- Eight of these hold a motor hub over the middle of a ring-shaped rotor cage. 1,280 a year.
- Datum: the rotor's axis and the cage's top face.
- Outer end: an M3 bolt across the part, at radius 84.5 mm and height 4.5 mm, against the flat side of a lug 7 mm wide.
- Inner end: two hub plates, 40 mm across and 2 mm thick, with inner faces at heights 34 and 40 mm. Each has a radial slot 5.3 x 2.2 mm centred at radius 13.75 mm. A fork between the plates leaves 2.1 mm.
- A 152.4 mm propeller turns below; its top reaches a height of 4 mm.
- The rotor's air passes the part, so it should stand thin in the stream.
- Load: 14 N of thrust along the axis, shared by eight.
- It must be replaceable singly after a knock, without glue.

A rib on edge is deep along the thrust and only 2 mm wide in the air stream. That makes it a flat piece, quickly routed in these numbers from 2 mm phenolic laminate, and it suits the 2.1 mm fork.

The weakest place is the root at the hub, 5.3 mm deep between two corner reliefs. One spoke takes 14 / 8 = 1.75 N at a lever of 68 mm: 119 N mm, or about 13 MPa. Phenolic bears around 100 MPa.

The inner end is a tab 3.5 mm long and 10 mm high. It stands in the slots of both hub plates, so the plates lock it without glue. The reliefs let the shoulders seat flat on the plates.

From the hub the rib slopes gently outward, then bends down at radius 69 mm to a round foot 7 mm wide with a 3.2 mm hole. The late bend keeps its underside above 7 mm at the propeller's tips.

CAD program (build123d, mm):

```python
"""Spoke. A rib on edge: x is the radius, y the height over the cage's top face."""

import math
from build123d import *

PLATE = 2
CLOSE, COARSE = {2.5: 2.7, 3: 3.2}, {2: 2.6, 2.5: 3.1, 3: 3.6}  # ISO 273 holes; the foot's is a close one
SPOKE_R = 84.5
SPOKE_W = 7
SPOKE_RISE = 4.5
SPOKE_KNEE = (69, 25)
SPOKE_TAB = (12, 15.5)
HUB_D = 40
HUB_TOP = 42
HUB_GAP = 6
HUB_LOW = HUB_TOP - 2 * PLATE - HUB_GAP


def polar(radius, angle, z=0):
    return Vector(radius * math.cos(math.radians(angle)), radius * math.sin(math.radians(angle)), z)


def screw_holes(points, thread=2.5, fit=COARSE):
    with Locations(*points):
        Circle(fit[thread] / 2, mode=Mode.SUBTRACT)


def outline(*points, mode=Mode.ADD):
    """A polygon through the points, whichever way they run."""
    turn = sum(a[0] * b[1] - a[1] * b[0] for a, b in zip(points, (*points[1:], points[0])))
    Polygon(*(points if turn > 0 else points[::-1]), align=None, mode=mode)


def near(sketch, points):
    return [sketch.vertices().sort_by_distance((x, y, 0))[0] for x, y in points]


def tangent(point, centre, radius, side):
    """Where a line from the point touches a circle."""
    ray = Vector(*point) - Vector(*centre)
    angle = math.degrees(math.atan2(ray.Y, ray.X) + side * math.acos(radius / ray.length))
    return tuple(Vector(*centre) + polar(radius, angle))[:2]


low, top, foot, radius = HUB_LOW + PLATE, HUB_TOP - PLATE, (SPOKE_R, SPOKE_RISE), SPOKE_W / 2
knee_in = (SPOKE_KNEE[0] - 4.3, SPOKE_KNEE[1] - 7)
roots = [(SPOKE_TAB[1], top), (SPOKE_TAB[1], low)]
shoulder = (HUB_D / 2 + 2, low)
with BuildPart() as spoke:
    with BuildSketch() as rib:
        outline((SPOKE_TAB[0], HUB_TOP), (SPOKE_TAB[1], HUB_TOP), roots[0], (HUB_D / 2, top), SPOKE_KNEE, tangent(SPOKE_KNEE, foot, radius, -1),
                tangent(knee_in, foot, radius, 1), knee_in, shoulder, roots[1], (SPOKE_TAB[1], HUB_LOW), (SPOKE_TAB[0], HUB_LOW))
        fillet(near(rib, [SPOKE_KNEE, knee_in, shoulder]), 4)
        with Locations(foot):
            Circle(radius)
        screw_holes([foot], 3, CLOSE)
        with Locations(*[(x + 0.75, y + side * 0.75) for (x, y), side in zip(roots, (1, -1))]):  # reliefs, so that the shoulders seat
            Circle(1.1, mode=Mode.SUBTRACT)
    extrude(amount=PLATE)

result = spoke.part
```
